In a light robot arm, this part takes the elbow's torque from a hub and passes it into the forearm.

Datum: the elbow's axis, x along the forearm.

- The hub's flange is 24 mm across, with four M3 threads on a 16 mm circle, square to the forearm. Its 6 mm shaft stands 3 mm proud of the flange.
- The forearm is reached at four M3 threaded posts, 5.5 mm across flats, at x = 53 and 67, y = ±10. Their ends are level with the hub's face.
- Peak torque is 3.5 N m, either way.
- The elbow bends 100° each way. Behind the axis, keep within 50 mm of it.
- It must come off from outside, with the arm in place.
- Dry rooms; 5 a year.

Hub face and post ends are level, so a flat plate joins them without a bend. I have it laser-cut from 3 mm 5052, 92 x 34 mm.

The torque is small enough for the screws' clamping alone. At 8 mm radius each of the four M3 screws has to hold 3.5 / (4 x 0.008) = 109 N by friction, so I add no dowels and the plate needs no reaming. Across the hub's outer screw holes the bending stress is about 7 MPa. The width comes from covering the 24 mm flange and the posts with metal to spare, not from strength.

All eight screw holes are 3.4 mm, and the heads lie outside, where a key reaches them. A 6.2 mm hole clears the shaft. The heel ends 18 mm behind the axis and its corners are within 25 mm of it, so it swings free.

The part in build123d (millimetres):

```python
"""Short fore cheek."""

from collections import namedtuple
from math import cos, radians, sin
from build123d import *

SHEET = 3  # decks, brackets, link plates and clear panels
CLEAR = {3: 3.4, 4: 4.5, 5: 5.5}  # clearance holes, by thread
DOWEL_FREE = 3.02
CSK_D = 6.8  # countersink for an M3 head
FLAT = {4: 0.5, 6: 0.5, 8: 1}  # depth of a D-shaft's flat, by its diameter
BOND = 0.04  # play of a bearing's seat, for retaining compound
LEAD_IN = 0.3  # chamfer at the mouth of a bore or seat, and on a shaft's end
TOP = (Align.CENTER, Align.CENTER, Align.MAX)
FLIP = Rot(180, 0, 0)
Worm = namedtuple("Worm", "nose back width thick can_d can_l shaft screw holes")
SMALL = Worm(15, 31, 32, 26, 24.4, 32, 6, 3, [(x, y) for x in (9, -24) for y in (-9, 9)])  # type 4632
Hub = namedtuple("Hub", "bore d pcd boss")
SMALL_HUB = Hub(6, 24, 16, 12)
SHOULDER_HUB = Hub(8, 27, 20, 14)
IDLER_D = 13
POT_SCREW = 12
POT_SCREWS = [(s * POT_SCREW, 0) for s in (-1, 1)]
Link = namedtuple("Link", "length cheek_w heel cheek_end splice_x splice_y plate_w nose hub motor")
SHORT_FORE = Link(142, 34, 18, 74, (53, 67), 10, 32, 16, SMALL_HUB, SMALL)


def polar(r, angle):
    return r * cos(radians(angle)), r * sin(radians(angle))


def square(pcd):
    """Four places on a circle, square to the axes."""
    return [polar(pcd / 2, a) for a in (45, 135, 225, 315)]


def sized(points, d):
    return [(x, y, d) for x, y in points]


def blank(span, holes=(), corner=1.5):
    """A rectangle (x0, x1, y0, y1) with round holes (x, y, d)."""
    x0, x1, y0, y1 = span
    with BuildSketch() as face:
        with Locations(((x0 + x1) / 2, (y0 + y1) / 2)):
            RectangleRounded(x1 - x0, y1 - y0, corner)
        for x, y, d in holes:
            with Locations((x, y)):
                Circle(d / 2, mode=Mode.SUBTRACT)
    return face.sketch


def plate(span, holes=(), thickness=SHEET, corner=1.5, sunk=()):
    """A flat plate on z = 0; sunk: M3 holes countersunk from the top."""
    face = blank(span, holes, corner)
    with BuildPart() as part:
        extrude(face, thickness)
        for x, y in sunk:
            with Locations((x, y, thickness)):
                CounterSinkHole(CLEAR[3] / 2, CSK_D / 2, counter_sink_angle=90)
    return part.part


def with_lead_in(piece, mouth, d):
    """Chamfers the mouth of a bore; the mouth's z points out of the metal."""
    flat = FLAT.get(d, LEAD_IN)
    with BuildPart() as part:
        add(piece)
        with Locations(mouth):
            Cone(d / 2 - flat, d / 2 + LEAD_IN, flat + LEAD_IN, align=TOP, mode=Mode.SUBTRACT)
    return part.part


def with_lead_ins(piece, holes, top=None):
    """Chamfers holes (x, y, d) in the face z = 0, or in the face z = top."""
    for x, y, d in holes:
        piece = with_lead_in(piece, Pos(x, y, top) if top else Pos(x, y) * FLIP, d)
    return piece


def hub_dowels(hub):
    """A hub on an 8 mm shaft passes its torque through two dowels, which lie between its screws."""
    return [(0, s * hub.pcd / 2) for s in (-1, 1)] if hub.bore > SMALL_HUB.bore else []


def splice(link):
    return [(x, s * link.splice_y) for x in link.splice_x for s in (-1, 1)]


def splice_dowels(link):
    """They locate the far cheek, which carries the joint's sensor, on the far plate."""
    return [(sum(link.splice_x) / 2, s * link.splice_y) for s in (-1, 1)]


def hub_holes(hub):
    """A pilot for the shaft, and four screws: tapped where the hub sits outside."""
    return [(0, 0, hub.bore + 0.2)] + sized(square(hub.pcd), 3 if hub is SHOULDER_HUB else CLEAR[3])


IDLER_SEAT = IDLER_D + BOND
IDLER_HOLES = [(0, 0, IDLER_SEAT)] + sized(POT_SCREWS, 3)


def cheek(link, driven):
    span, screws = (-link.heel, link.cheek_end, -link.cheek_w / 2, link.cheek_w / 2), sized(splice(link), CLEAR[3])
    dowels = sized(hub_dowels(link.hub) if driven else splice_dowels(link), DOWEL_FREE)
    if driven:
        return with_lead_ins(plate(span, hub_holes(link.hub) + screws + dowels), dowels, SHEET if link.hub is SHOULDER_HUB else None)
    return with_lead_ins(with_lead_in(plate(span, IDLER_HOLES + screws + dowels), FLIP, IDLER_SEAT), dowels, SHEET)


result = cheek(SHORT_FORE, True)
```
